The rear shield closes a 92 mm servo motor housing, carries the rear bearing and holds a speed-feedback unit and two connectors in coolant splash; 5,000 are needed a year. From its front joint face and the shaft axis (across, up), the housing brings an 84 mm register 5.5 deep, a 5 mm dowel at (24.5, −39) and M4 ties at (±40, ±25), entering 11.5 and pulling 5 kN; the 32 × 10 mm bearing starts 13 ahead, passes 70 N and needs 2 mm spring room; the feedback unit's 44 mm pilot, 2 high, seats 5.5 behind under M3 clamps 33 mm out at 30°, 150° and 270°. The cover's 84 mm lip, 5 long, enters at 35 behind with M4 screws at (±40, ±24), and the 26 mm square connectors, M3 screws 20 apart, stand 45.1 up, ±14 across and 13 behind, fed by leads from the winding that pass the web in silicone grommets. The 600 V motor's earth lug sits on the web's rear face under an M4 screw, 35 mm out at −35°.

Webs, hub and pockets in one piece suit die-cast A380, with 1° of draft outside and 0.5 mm left on the turned faces. A 5.5 mm web separates motor and feedback. The bearing hub stands forward from it, bored 32 mm with 2 mm behind the bearing for the spring.

The front lip is 83.97 mm, 0.03 under its register, and has an O-ring groove. The M4 holes for the ties and cover screws are blind and lie outside the registers, so they cannot leak. Their threads are 13 mm deep and the ties engage 11.5 mm, nearly three diameters.

Two 16 × 8 mm windows pass the leads to 14 mm holes under the connectors. The two rearmost inner connector screws sit over the hollow, where their 6.5 mm deep holes would break through, so a rib thickens the roof there. A 0.5 mm deep spot marks the feedback unit's starting angle, and two notches underneath let a lever lift the cover off its seal.

CAD program (build123d, mm):

```python
"""Rear shield, with the shaft along z: z = 0 is the front joint face, +z points ahead, +x across and +y up."""

import math
from build123d import *

BODY = 92
HALF = AXIS_HEIGHT = BODY / 2
FLAT = 30  # half width of a side, between two corner recesses
EDGE_R, RECESS_R = 3, 5
FRONT_LENGTH = 25
HOUSING_LENGTH = 170
REAR_LENGTH = 35
X_HOUSING = -FRONT_LENGTH
X_REAR = X_HOUSING - HOUSING_LENGTH
TIE = (40, 25)
COVER_SCREW = (40, 24)
PITCH = {2.5: 0.45, 3: 0.5, 4: 0.7, 5: 0.8}
DRILL_POINT = 140
STOCK = 0.5  # left on faces that are machined
DRAFT = 1
POCKET_DRAFT = 2
REGISTER_D, REGISTER_PLAY, REGISTER_DEPTH = 84, 0.03, 5.5
LIP_LENGTH, LIP_BORE = 5, 79
LIP_R = (REGISTER_D - REGISTER_PLAY) / 2
GROOVE_D, GROOVE_FROM, GROOVE_WIDTH = 81.6, 1.2, 2
LEAD_IN = 0.5
DOWEL_LENGTH = 12
DOWEL_OUT = 4
DOWEL_CLEAR = 5.1
DOWEL_SINK = 6
DOWEL_DRILLED = DOWEL_LENGTH - DOWEL_OUT + 1
DOWEL, DOWEL_SHOULDER = (24.5, -39), 1  # in a shoulder at the bottom
REAR_BEARING = (12, 32, 10)
X_REAR_BEARING = -182
SPRING_ROOM = 2
WEB, WEB_PAD_R, SPOT_FACE_D = 5.5, 30, 9
WINDOW_Y, WINDOW_LENGTH, WINDOW_WIDTH = 30.5, 16, 8
WINDOW_DRAFT = 4
WIRE_HOLE = 14
PAD_HEIGHT, PAD_LENGTH = 45.1, 27
PAD_RIB_Y, PAD_RIB_WIDTH, CONNECTOR_THREAD, RIB_DRILLED = 36.8, 15.8, 5.5, 6.5  # a rib keeps the inner screw holes blind
SHOULDER_CORE, SHOULDER_CORE_D, THREAD_CORE_D, CORE_DEPTH = (25.7, 37.1), 3.6, 3, 14
EARTH_R, EARTH_ANGLE = 35, -35  # the earth lug stands 2 clear of the feedback unit's 58 mm flange
PRY_X, PRY_WIDTH, PRY_DEPTH, PRY_HEIGHT, PRY_R = 38.5, 7, 2.5, 1.5, 2  # two notches underneath, to lever the cover off
M4_DEPTH = 13
M4_DRILLED = 16
M3_DRILLED = 8
CARRIER_PILOT_D = 44
CARRIER_PILOT = 2
MARK_ANGLE = 210
MARK_R = 32
MARK_DEPTH = 0.5
CLAMP_R = 33
CLAMP_ANGLES = (30, 150, 270)
CONNECTOR_Z = -13
CONNECTOR_Y = 14
CONNECTOR_SCREWS = 20
UP = (Align.CENTER, Align.CENTER, Align.MIN)
DOWN = (Align.CENTER, Align.CENTER, Align.MAX)


def polar(r, angle):
    return r * math.cos(math.radians(angle)), r * math.sin(math.radians(angle))


def four(x, y):
    return [(x, y), (-x, y), (-x, -y), (x, -y)]


def quarter_turns(points):
    """The points at each of the four quarter turns."""
    turns = [points]
    for _ in range(3):
        turns.append([(-y, x, *r) for x, y, *r in turns[-1]])
    return turns


def outline(points, plane=Plane.XY):
    """A polygon with its rounded corners."""
    clockwise = sum(a[0] * b[1] - b[0] * a[1] for a, b in zip(points, [*points[1:], points[0]])) < 0
    with BuildSketch(plane) as sketch:
        Polygon(*[p[:2] for p in (points[::-1] if clockwise else points)], align=None)
        for x, y, *radius in points:
            if radius:
                fillet(sketch.vertices().sort_by_distance((x, y, 0))[0], radius[0])
    return sketch.sketch


def section(points):
    """Half of a round piece, to revolve about z."""
    return outline(points, Plane.XZ)


def inside_of(contour):
    """What a boring bar takes out, from the contour to the axis."""
    return section([(0, contour[0][1]), *contour, (0, contour[-1][1])])


def body_corners():
    return sum(quarter_turns([(HALF, FLAT, EDGE_R), (FLAT, FLAT, RECESS_R), (FLAT, HALF, EDGE_R)]), [])


def but_dowel_shoulder(ends):
    return [end for k, end in enumerate(ends) if k != DOWEL_SHOULDER]


def core_pins(places, d, z):
    with BuildSketch(Plane.XY.offset(z)) as sketch:
        with Locations(*places):
            Circle(d / 2)
    return sketch.sketch


def lip_contour(face, way):
    """A register's lip and the joint face at its root; way is the sense in which the lip points."""
    end = face + way * LIP_LENGTH
    return [(LIP_BORE / 2 - 1, end), (LIP_R - LEAD_IN, end), (LIP_R, end - way * LEAD_IN), (LIP_R, face), (HALF + 10, face)]


def cast_lip(face, way):
    root, end = face + way * STOCK, face + way * (LIP_LENGTH + STOCK)
    return [(0, face), (LIP_R + 1.4, face), (LIP_R + 1.4, root), (LIP_R + STOCK + 0.15, root, 0.6), (LIP_R + STOCK, end), (0, end)]


def groove(face, way):
    near, far = face + way * GROOVE_FROM, face + way * (GROOVE_FROM + GROOVE_WIDTH)
    return [(GROOVE_D / 2, near), (LIP_R + 1, near), (LIP_R + 1, far), (GROOVE_D / 2, far)]


def register_contour(face, way):
    """The bore that takes a lip; way is the sense in which it goes into the piece."""
    r = REGISTER_D / 2
    return [(r + 0.3, face), (r, face + way * 0.8), (r, face + way * REGISTER_DEPTH)]


def blind_hole(d, depth, thread=0, thread_depth=0):
    """A drilled hole along -z with the drill's point, and its thread."""
    point = d / 2 / math.tan(math.radians(DRILL_POINT / 2))
    mouth = [(thread / 2, 0), (thread / 2, -thread_depth), (d / 2, -thread_depth)] if thread else [(d / 2, 0)]
    with BuildPart() as hole:
        revolve(section([(0, 0), *mouth, (d / 2, -depth), (0, -depth - point)]), Axis.Z)
    return hole.part


def tapped_hole(thread, thread_depth, depth):
    return blind_hole(thread - PITCH[thread], depth, thread, thread_depth)


def dowel_hole(d, depth=DOWEL_DRILLED):
    """A blind hole along -z with a lead-in."""
    with BuildPart() as hole:
        add(blind_hole(d, depth))
        Cone(0, DOWEL_SINK / 2, DOWEL_SINK / 2, align=DOWN)
    return hole.part


REAR_SEAT_Z = X_REAR_BEARING - X_REAR
SPRING_FLOOR_Z = REAR_SEAT_Z - REAR_BEARING[2] - SPRING_ROOM
REAR_OPENING = 20
REAR_LIP = lip_contour(0, 1)
REAR_BORE = [(22, REAR_SEAT_Z), (REAR_BEARING[1] / 2 + LEAD_IN, REAR_SEAT_Z), (REAR_BEARING[1] / 2, REAR_SEAT_Z - LEAD_IN),
             (REAR_BEARING[1] / 2, SPRING_FLOOR_Z), (REAR_OPENING / 2 - 1, SPRING_FLOOR_Z)]
REAR_REGISTER = register_contour(-REAR_LENGTH, 1)
CARRIER_FLOOR_Z = -WEB + CARRIER_PILOT + STOCK
REAR_PAD = [(WEB_PAD_R, -WEB - 1), (WEB_PAD_R, -WEB), (CARRIER_PILOT_D / 2 + LEAD_IN, -WEB), (CARRIER_PILOT_D / 2, -WEB + LEAD_IN),
            (CARRIER_PILOT_D / 2, CARRIER_FLOOR_Z), (REAR_OPENING / 2 - 1, CARRIER_FLOOR_Z)]
CLAMP_HOLES = [polar(CLAMP_R, angle) for angle in CLAMP_ANGLES]
EARTH_HOLE = polar(EARTH_R, EARTH_ANGLE)
WINDOW_ANGLE = math.degrees(math.atan2(CONNECTOR_Y, WINDOW_Y))
WINDOWS = [Location((side * CONNECTOR_Y, WINDOW_Y), -side * WINDOW_ANGLE) for side in (1, -1)]
SPOT_FACES = [(x, y, -WEB - STOCK) for x, y in (*CLAMP_HOLES, EARTH_HOLE)]
TIMING_MARK = (*polar(MARK_R, MARK_ANGLE), -WEB - STOCK)
SHOULDER_CORES = [(y, x) for x, y in four(*SHOULDER_CORE[::-1])]
WIRE_HOLES = [(side * CONNECTOR_Y, PAD_HEIGHT, CONNECTOR_Z) for side in (1, -1)]
CONNECTOR_HOLES = [(x + dx, y, z + dz) for x, y, z in WIRE_HOLES for dx, dz in four(CONNECTOR_SCREWS / 2, CONNECTOR_SCREWS / 2)]
RIB_HOLES = [hole for hole in CONNECTOR_HOLES if abs(hole[0]) < CONNECTOR_Y]
SHOULDER_HOLES = [hole for hole in CONNECTOR_HOLES if hole not in RIB_HOLES]


def rear_shield_casting():
    back, lip_end, hub_end = -REAR_LENGTH - STOCK, LIP_LENGTH + STOCK, REAR_SEAT_Z + STOCK
    with BuildPart() as shield:
        extrude(outline(body_corners(), Plane.XY.offset(back)), REAR_LENGTH + 2 * STOCK, taper=DRAFT)
        revolve(section(cast_lip(0, 1)), Axis.Z)
        # web and bearing hub
        revolve(section([(0, lip_end), (LIP_BORE / 2, lip_end), (LIP_BORE / 2 - 0.3, 0, 0.8), (0, 0)]), Axis.Z, mode=Mode.SUBTRACT)
        revolve(section([(0, 0), (25, 0), (20.5, 3, 2), (20, hub_end), (15.6, hub_end), (15, SPRING_FLOOR_Z + STOCK, 0.8),
                         (0, SPRING_FLOOR_Z + STOCK)]), Axis.Z)
        # room for the feedback unit, windows for the leads
        revolve(section([(0, back), (REGISTER_D / 2 - 0.4, back), (REGISTER_D / 2 - 1.15, -WEB - STOCK, 0.8), (21.6, -WEB - STOCK),
                         (21.3, CARRIER_FLOOR_Z - STOCK, 0.8), (REAR_OPENING / 2 + 0.3, CARRIER_FLOOR_Z - STOCK), (REAR_OPENING / 2, 0),
                         (REAR_OPENING / 2 + 0.2, SPRING_FLOOR_Z + STOCK), (0, SPRING_FLOOR_Z + STOCK)]), Axis.Z, mode=Mode.SUBTRACT)
        with BuildSketch(Plane.XY.offset(-WEB - STOCK)):
            with Locations(*WINDOWS):
                SlotOverall(WINDOW_LENGTH, WINDOW_WIDTH)
        extrude(amount=WEB + STOCK, taper=WINDOW_DRAFT, mode=Mode.SUBTRACT)
        with BuildSketch(Plane.XY.offset(-WEB)):
            with Locations((0, PAD_RIB_Y)):
                RectangleRounded(PAD_RIB_WIDTH, 7.5, 1.2, align=(Align.CENTER, Align.MIN))
        extrude(amount=WEB - PAD_LENGTH, taper=DRAFT)
        # cored shoulders and leads for the threads and the dowel
        for z, way, cores, screws in ((STOCK, -1, [*but_dowel_shoulder(SHOULDER_CORES), DOWEL], TIE), (back, 1, SHOULDER_CORES, COVER_SCREW)):
            extrude(core_pins(cores, SHOULDER_CORE_D, z), way * (CORE_DEPTH + 2), taper=POCKET_DRAFT - 0.5, mode=Mode.SUBTRACT)
            extrude(core_pins(four(*screws), THREAD_CORE_D, z), way * CORE_DEPTH, taper=POCKET_DRAFT - 0.5, mode=Mode.SUBTRACT)
    return shield.part


with BuildPart() as shield:
    add(rear_shield_casting())
    revolve(section([(LIP_BORE / 2 - 1, LIP_LENGTH + 1), *REAR_LIP, (HALF + 10, LIP_LENGTH + 1)]), Axis.Z, mode=Mode.SUBTRACT)
    revolve(section(groove(0, 1)), Axis.Z, mode=Mode.SUBTRACT)
    revolve(inside_of([(REAR_BORE[0][0], REAR_SEAT_Z + 1), *REAR_BORE]), Axis.Z, mode=Mode.SUBTRACT)
    split(bisect_by=Plane.XY.offset(-REAR_LENGTH), keep=Keep.TOP)
    revolve(inside_of(REAR_REGISTER), Axis.Z, mode=Mode.SUBTRACT)
    revolve(inside_of(REAR_PAD), Axis.Z, mode=Mode.SUBTRACT)
    with Locations(*[Location((x, y, 0)) for x, y in four(*TIE)], *[Location((x, y, -REAR_LENGTH), (180, 0, 0)) for x, y in four(*COVER_SCREW)]):
        add(tapped_hole(4, M4_DEPTH, M4_DRILLED), mode=Mode.SUBTRACT)
    with Locations(*SPOT_FACES):
        Cylinder(SPOT_FACE_D / 2, STOCK, align=UP, mode=Mode.SUBTRACT)
    with Locations(*CLAMP_HOLES):
        Hole(3 / 2, WEB + 1)
    with Locations(EARTH_HOLE):
        Hole(4 / 2, WEB + 1)
    # dowel hole, timing mark and pry notches
    with Locations(DOWEL):
        add(dowel_hole(DOWEL_CLEAR), mode=Mode.SUBTRACT)
    with Locations(Location(TIMING_MARK, (180, 0, 0))):
        add(blind_hole(4 - PITCH[4], MARK_DEPTH), mode=Mode.SUBTRACT)
    with BuildSketch(Plane.XY.offset(-REAR_LENGTH)):
        with Locations((PRY_X, -FLAT), (-PRY_X, -FLAT)):
            RectangleRounded(PRY_WIDTH, 2 * PRY_DEPTH, PRY_R)
    extrude(amount=PRY_HEIGHT, mode=Mode.SUBTRACT)
    # seat for the connectors
    with Locations((0, PAD_HEIGHT, 0)):
        Box(BODY, 2, PAD_LENGTH, align=(Align.CENTER, Align.MIN, Align.MAX), mode=Mode.SUBTRACT)
    with Locations(*[Location(at, (-90, 0, 0)) for at in WIRE_HOLES]):
        Cylinder(WIRE_HOLE / 2, 13, align=DOWN, mode=Mode.SUBTRACT)
    for holes, depth in ((RIB_HOLES, RIB_DRILLED), (SHOULDER_HOLES, M3_DRILLED)):
        with Locations(*[Location(at, (-90, 0, 0)) for at in holes]):
            add(tapped_hole(3, CONNECTOR_THREAD, depth), mode=Mode.SUBTRACT)

result = shield.part
```
